- The visible cover over a computer on a robot's back. The computer blows its warm air out through the middle.
- Datum: the middle of the air outlet on the computer's rear face; z outward.
- Computer: 176 mm wide, from 64 mm below to 66 mm above the datum. Its mounting flange, further in, is 208 mm wide. All of it should be hidden from behind.
- Threads in that face: four M3 on a 72 mm circle at 45 degrees, and one M3 in the middle, which belongs to the grille.
- Grille: a separate round disc, 92 mm across and 4.5 mm thick, whose underside lies at z 18. It must sit nearly flush and come off first.
- Below: a control box, whose top is 82 mm under the datum.
- The cover's own screws must not show. The robot gets bumped and wiped down.
- 300 a year.

The cover's screws must not show, yet the only threads for them sit round the air outlet. So the panel has a round well in its middle. Its 3 mm floor lies on the computer and takes the four M3 screws, and the grille then hides them. A 58 mm hole in the floor lets the air out.

The shell is 226 × 156 mm, enough to cover the 208 mm flange and to stay 4 mm above the control box. It stands 22 mm high. The grille's seat is 92.5 mm wide at its ledge at z 18, so the disc ends 0.5 mm proud.

It is moulded in PC-ABS, which takes knocks and paint well. The walls are 2.5 mm, about 2 mm in the well. Everything opens along z: the outside has 2 degrees of draft and the well's walls nearly as much, so a plain two-part mould without slides will do. Corners of 13 mm and a rounded 8 mm edge keep it from catching.

The model, in FreeCAD:

```python
"""Back panel. With a well for the grille, whose floor is screwed to the computer."""

import math
import FreeCAD as App
import Part
from FreeCAD import Vector

COVER_WALL = 2.5
Z = Vector(0, 0, 1)


def oblong(u0, u1, v0, v1, r, z=0):
    """A rectangle with rounded corners, at height z."""
    k = r * (1 - math.sqrt(0.5))
    edges = [
        Part.LineSegment(Vector(u0 + r, v0, z), Vector(u1 - r, v0, z)),
        Part.Arc(Vector(u1 - r, v0, z), Vector(u1 - k, v0 + k, z), Vector(u1, v0 + r, z)),
        Part.LineSegment(Vector(u1, v0 + r, z), Vector(u1, v1 - r, z)),
        Part.Arc(Vector(u1, v1 - r, z), Vector(u1 - k, v1 - k, z), Vector(u1 - r, v1, z)),
        Part.LineSegment(Vector(u1 - r, v1, z), Vector(u0 + r, v1, z)),
        Part.Arc(Vector(u0 + r, v1, z), Vector(u0 + k, v1 - k, z), Vector(u0, v1 - r, z)),
        Part.LineSegment(Vector(u0, v1 - r, z), Vector(u0, v0 + r, z)),
        Part.Arc(Vector(u0, v0 + r, z), Vector(u0 + k, v0 + k, z), Vector(u0 + r, v0, z)),
    ]
    return Part.Wire([e.toShape() for e in edges])


def turn(profile):
    """A turned solid, its profile given as (diameter, z)."""
    points = [Vector(d / 2, 0, z) for d, z in profile]
    return Part.Face(Part.makePolygon(points + points[:1])).revolve(Vector(0, 0, 0), Z, 360)


def bore(profile):
    """The tool for a stepped round hole, given as (diameter, z) from its mouth down."""
    return turn([(0, profile[0][1]), *profile, (0, profile[-1][1])])


def circle_of(count, d, z=0, start=0.5):
    angles = [math.radians((k + start) * 360 / count) for k in range(count)]
    return [Vector(d / 2 * math.cos(a), d / 2 * math.sin(a), z) for a in angles]


def drill(places, hole, grip):
    """Clearance holes."""
    return [Part.makeCylinder(hole / 2, grip + 1, p - Z * (grip + 0.5)) for p in places]


def rim_edges(part, at):
    """The edges that lie flat at that height."""
    return [e for e in part.Edges if all(abs(v.Z - at) < 1e-3 for v in e.Vertexes)]


PANEL_SIZE, PANEL_DEPTH, GRILLE_D = (226, 156), 22, 92
PANEL_BOLTS = circle_of(4, 72, 3)


def panel_skin(wall):
    half, high = PANEL_SIZE[0] / 2 - wall, PANEL_SIZE[1] / 2 - wall
    depth, r = PANEL_DEPTH - wall, 13 - wall
    draft = depth * math.tan(math.radians(2))
    base = oblong(-half, half, -high, high, r)
    top = oblong(-half + draft, half - draft, -high + draft, high - draft, r - draft, depth)
    skin = Part.makeLoft([base, top], True, True)
    return skin.makeFillet(8 - wall, rim_edges(skin, depth))


ledge, well = PANEL_DEPTH - 4, GRILLE_D - 4
panel = panel_skin(0).cut(panel_skin(COVER_WALL))
panel = panel.fuse(turn([(58, 0), (well + 3, 0), (well + 4, ledge - 2), (well + 8.4, ledge - 2),
                         (well + 8.7, PANEL_DEPTH - 1), (58, PANEL_DEPTH - 1)])).removeSplitter()
panel = panel.cut(bore([(GRILLE_D + 0.8, PANEL_DEPTH), (GRILLE_D + 0.5, ledge), (well, ledge), (well - 1, 3)]))
panel = panel.cut(drill(PANEL_BOLTS, 3.4, 3))

result = panel.removeSplitter()
Part.show(result)
```
